In a vane actuator, a fixed block divides the round chamber and ends the swing on both sides. Sizes in mm from the shaft axis and mid-height, with the block at the front.

- Chamber: bore 33, height 31, corner radius 2 at the bore; the hub, 10 across, turns.
- Vane: 5 thick with its rubber, swings 135° each way from the rear, and lands with up to 0.02 J.
- Dowels: 4 in diameter, two from the floor and two from the roof, 4 either side of centre and 12.2 forward, each reaching 12 in.
- Air: enters through 2 mm holes in the bore, 7.8 either side of centre and 8 below mid-height. It must reach the vane even when that lies on the block.
- A rubber ring, 1.6 wide, runs round the block in its centre plane and reaches 1.8 in from the chamber's walls. Before it is fitted, it also stands 0.2 beyond them, and as much into the hub.

The air pushes with 357 N from either side. Assembly is by hand; 20,000 a year.

The shape is a wedge with grooves and hollows, and the load is modest, so I injection mould it in PBT with 30% glass.

The two stop faces lie parallel to the vane in its end positions, so its flank lands flat. Everywhere else the block stays 0.2 mm clear of chamber and hub, and leaves the sealing to the rubber ring. Its groove is 2.1 mm wide and 1.75 mm deep from the walls, which nips the ring, 2 mm thick when free, by 0.25 mm or 12.5%: 0.2 mm at the walls and hub, and 0.05 mm at the groove's floor.

For the air, both sides are waisted to 14.4 mm over the middle 20 mm of height, and taper further towards the bore. That clears the holes and bares part of the vane's flank. The wings above and below still stop the vane.

The dowel holes are reamed to 4.02 mm from end to end. Each dowel takes 89 N on some 11.5 mm of length, or 1.9 MPa. Both ends are alike, so the block can go in either way up.

The part in FreeCAD (millimetres):

```python
"""Stopper. The axis and the middle of the chamber are the origin."""

import FreeCAD as App
import Part
from FreeCAD import Vector
from math import asin, cos, radians, tan

lead_in = 0.3
root_r = 0.5  # small inside corners of castings and mouldings
swing = 270
bore_d = 33
half_depth = 15.5
bore_corner_r = 2
hub_d = 10  # bare and ground: the stopper seal runs on it
vane_t = 5
stopper_gap = 0.2
waist_w = 14.4  # leaves both ports open, and lets the air at a vane that lies on the stop
waist_h = 20
waist_angle = 35
groove_w = 2.1
groove_h = 1.75  # from the chamber's walls
groove_r = 0.3
groove_corner_r = 0.5
dowel_pitch = 8
dowel_y = -12.2
dowel_bore = 4.02  # in the stopper, reamed from end to end
chamber_h = 2 * half_depth
stopper_r = bore_d / 2 - stopper_gap
wing_y = stopper_r * cos(radians(swing / 2) + asin(vane_t / 2 / stopper_r))  # where the stop faces meet the stopper's back
dowel_spots = [(side * dowel_pitch / 2, dowel_y) for side in (-1, 1)]


def groove_core(depth):
    """What the stopper seal goes round."""
    near, far, end = hub_d / 2 + depth, bore_d / 2 - depth, half_depth - depth
    core = Part.makeBox(groove_w, far - near, 2 * end, Vector(-groove_w / 2, -far, -end))
    return core.makeFillet(groove_corner_r, [e for e in core.Edges if e.BoundBox.XLength > groove_w / 2])


def stopper_waist():
    """What is left open of both wings, in front of the ports."""
    narrow = waist_w / 2 - (bore_d / 2 + wing_y) * tan(radians(waist_angle))
    points = [(narrow, -bore_d / 2), (bore_d / 2, -bore_d / 2), (bore_d / 2, 0), (waist_w / 2, 0), (waist_w / 2, wing_y)]
    outline = Part.makePolygon([Vector(x, y, -waist_h / 2) for x, y in points + points[:1]])
    waist = Part.Face(outline).extrude(Vector(0, 0, waist_h))
    waist = waist.makeFillet(root_r, [e for e in waist.Edges if abs(abs(e.CenterOfMass.z) - waist_h / 2) < 1e-4])
    return waist.fuse(waist.mirror(Vector(0, 0, 0), Vector(1, 0, 0)))


def seal_groove():
    """Runs right round the stopper."""
    groove = Part.makeBox(groove_w, bore_d / 2, chamber_h, Vector(-groove_w / 2, -bore_d / 2, -half_depth))
    groove = groove.cut(groove_core(groove_h))
    rims = [w for f in groove.Faces for w in f.Wires if not w.isSame(f.OuterWire)]
    return groove.makeFillet(groove_r, [e for w in rims for e in w.Edges])


def stopper_block():
    """What the vane leaves of the chamber between its two end positions, waisted and grooved."""
    end = half_depth - stopper_gap
    block = Part.makeCylinder(stopper_r, 2 * end, Vector(0, 0, -end))
    block = block.makeFillet(bore_corner_r - stopper_gap, [e for e in block.Edges if isinstance(e.Curve, Part.Circle)])
    block = block.cut(Part.makeCylinder(hub_d / 2 + stopper_gap, chamber_h, Vector(0, 0, -half_depth)))
    for side in (-1, 1):
        x = -vane_t / 2 if side > 0 else vane_t / 2 - bore_d
        box = Part.makeBox(bore_d, 2 * bore_d, chamber_h, Vector(x, -bore_d, -half_depth))
        block = block.cut(box.rotated(Vector(0, 0, 0), Vector(0, 0, 1), side * swing / 2))
    return block.cut(stopper_waist()).cut(seal_groove())


stopper = stopper_block()
for x, y in dowel_spots:
    stopper = stopper.cut(Part.makeCylinder(dowel_bore / 2, chamber_h, Vector(x, y, -half_depth)))
    for way in (-1, 1):
        mouth = Vector(x, y, way * (half_depth - stopper_gap))
        stopper = stopper.cut(Part.makeCone(dowel_bore / 2 + lead_in, dowel_bore / 2, lead_in, mouth, Vector(0, 0, -way)))

result = stopper.removeSplitter()
Part.show(result)
```
